This arm props a corkscrew's handle on a bottle's rim and carries up to 400 N. Datum: its main rivet, x down the arm, z toward the cork. Its ears stand 9.7 mm apart inside, pressed outward by 85 N each. Two rivets, at the datum and at (35.6, -7.6), have 3 mm shanks, 2.4 mm far ends that swell when set, and 3.6 mm heads. The second carries a claw 8.9 mm wide, whose tail, 9 mm above that rivet, must stop on the arm when the claw stands 23° out. The arm's own first bearing on the rim, 18.5 mm inside and 27 to 30 mm outside, is needed at x = 29, beside the rising cork. It must also lift standard 26 mm crown caps, 6 mm high. The press can't coin a side wall. Use is wet; 100,000 a year; 20 mm wide at most.

A channel suits this best: two walls carry the rivets and the load, and the web between them stiffens them and stops the claw's tail. It is pressed from 1.2 mm strip of 420 stainless, then hardened and polished. Inside bends are 1.8 mm, as tight as this strip should go.

The channel is 12.1 mm wide. Near x = 29 each wall steps out by 2 mm and ends in a tooth, so the two teeth reach the rim on either side of the cork.

Near the ears the web becomes a bridge with a lip that hooks under a crown cap. The window's far edge, at x = 20, bears on the cap's top.

The ears are 12.8 mm across, with recesses 9.4 mm wide and 0.3 mm deep that sink the rivet heads a little. They are spot-faced, as the press can't form them. Holes are 3.1 mm on the near side and 2.5 mm on the far side.

The model, in FreeCAD:

```python
"""Arm."""

import math
import FreeCAD as App
import Part
from FreeCAD import Vector

CLAW_AT = (35.6, -7.6)
PIVOT_HOLE = 3.1
TENON_HOLE = 2.5
ARM_T = 1.2
ARM_BEND = 1.5 * ARM_T
EAR_R, RECESS_D, RECESS_DEPTH = 6.4, 9.4, 0.3  # the recess is spot-faced, as the press can't coin a side wall
BACK_R, BACK_CENTRE = 100, (25.5, 86.1)
BRIDGE_OFFSET, BRIDGE_SLOPE, BRIDGE_BLEND = 9.3, 16, 20
WING_R, WING_CENTRE, WING_OUT = 33, (27, 29), 2  # the first step, for a bottle's rim of 18.5 bore and 27 to 30 outside
CAP_LIFTER = [(6, -12.8, 0), (6.8, -10, 0), (5.4, -9.6, 0.3), (7.3, -3.2, 2), (20.2, -12.1, 0.6), (20.2, -16, 0)]  # for the 26 mm crown cap
WING = [(26.3, -4.2, 1.5), (29.8, 7.8, 0.8), (19.2, -3.7, 9)]
ARM_SIDE = [(-5.1, -3.8, 0), (-2.1, -7.8, 1.5), (-3.1, -11.2, 0), *CAP_LIFTER, (64, -16, 0), (61.3, -5.1, 1.2), (48, -5.6, 100), (32, -4.3, 20),
            *WING, (9.5, 0.2, 20), (4.2, 4.8, 0)]
GAP = 1.3
PLATE_T = 2
WASHER_T = 1.8
DISC_FITTED = 0.4
PLATE_OUT = GAP / 2 + PLATE_T
WASHER_OUT = PLATE_OUT + WASHER_T
ARM_W = 2 * (WASHER_OUT + DISC_FITTED + ARM_T)


def rounded(corners):
    """A face inside corners (x, y, radius)."""
    points = [Vector(x, 0, y) for x, y, radius in corners]
    bends = []
    for i, (x, y, radius) in enumerate(corners):
        at = points[i]
        back = (points[i - 1] - at).normalize()
        ahead = (points[(i + 1) % len(points)] - at).normalize()
        angle = back.getAngle(ahead) / 2
        reach = radius / math.tan(angle)
        middle = at + (back + ahead).normalize() * (radius / math.sin(angle) - radius)
        bends.append((radius, at + back * reach, middle, at + ahead * reach))
    edges = []
    for (radius, start, middle, end), following in zip(bends, bends[1:] + bends[:1]):
        if radius:
            edges.append(Part.Arc(start, middle, end).toShape())
        edges.append(Part.LineSegment(end, following[1]).toShape())
    return Part.Face(Part.Wire(edges))


def cross_cylinder(radius, half, x, z):
    """A cylinder along Y through (x, z), reaching half to each side."""
    return Part.makeCylinder(radius, 2 * half, Vector(x, z, -half)).rotated(Vector(0, 0, 0), Vector(1, 0, 0), 90)


def arm_form(inset):
    """What the arm's outer face encloses, or with inset ARM_T its inner face."""
    half, hollow, round_ = ARM_W / 2 - inset, ARM_BEND + inset, ARM_BEND + ARM_T - inset
    swing = math.acos(1 - WING_OUT / (hollow + round_))
    bridge = Part.makeBox(200, 2 * ARM_W, 60, Vector(-100, -ARM_W, inset - BRIDGE_OFFSET))
    bridge = bridge.rotated(Vector(0, 0, 0), Vector(0, 1, 0), BRIDGE_SLOPE)
    block = Part.makeBox(84, 2 * ARM_W, 40, Vector(28 - 42, -ARM_W, -20))
    form = cross_cylinder(BACK_R - inset, half, *BACK_CENTRE).common(bridge).common(block)

    cross_edges = [e for e in form.Edges if e.BoundBox.YLength > half]
    lowest = min(cross_edges, key=lambda e: e.CenterOfMass.z)
    form = form.makeFillet(BRIDGE_BLEND - inset, [lowest])
    side_edges = [e for e in form.Edges if abs(e.CenterOfMass.y) > half - 0.01 and e.CenterOfMass.z < 0]
    form = form.makeFillet(round_, side_edges)

    def at(r, y):
        return Vector(WING_CENTRE[0] + r, y, WING_CENTRE[1])

    round_r = WING_R - (hollow + round_) * math.sin(swing)
    top = half + WING_OUT
    p1, p2, p3 = at(0, 0), at(0, top), at(round_r, top)
    p4 = at(WING_R - hollow * math.sin(swing), half + hollow * (1 - math.cos(swing)))
    p5, p6 = at(WING_R, half), at(WING_R, 0)
    round_middle = at(round_r + round_ * math.sin(swing / 2), top - round_ * (1 - math.cos(swing / 2)))
    hollow_middle = at(WING_R - hollow * math.sin(swing / 2), half + hollow * (1 - math.cos(swing / 2)))
    profile = Part.Wire([
        Part.LineSegment(p1, p2).toShape(),
        Part.LineSegment(p2, p3).toShape(),
        Part.Arc(p3, round_middle, p4).toShape(),
        Part.Arc(p4, hollow_middle, p5).toShape(),
        Part.LineSegment(p5, p6).toShape(),
        Part.LineSegment(p6, p1).toShape(),
    ])
    wing = Part.Face(profile).revolve(p1, Vector(0, 1, 0), 360)
    wing = wing.fuse(wing.mirror(Vector(0, 0, 0), Vector(0, 1, 0))).removeSplitter()
    return form.fuse(wing).removeSplitter()


side_form = rounded(ARM_SIDE).translated(Vector(0, -ARM_W, 0)).extrude(Vector(0, 2 * ARM_W, 0))
side_form = side_form.fuse(cross_cylinder(EAR_R, ARM_W, 0, 0))
arm = arm_form(0).cut(arm_form(ARM_T)).common(side_form)
for hole, side in ((PIVOT_HOLE, -1), (TENON_HOLE, 1)):
    for x, z in ((0, 0), CLAW_AT):
        arm = arm.cut(Part.makeCylinder(hole / 2, ARM_W, Vector(x, 0, z), Vector(0, side, 0)))
for side in (1, -1):
    arm = arm.cut(
        Part.makeCylinder(
            RECESS_D / 2, 2 * RECESS_DEPTH, Vector(0, side * ARM_W / 2 - RECESS_DEPTH, 0), Vector(0, 1, 0)
        )
    )

result = arm.removeSplitter()
Part.show(result)
```
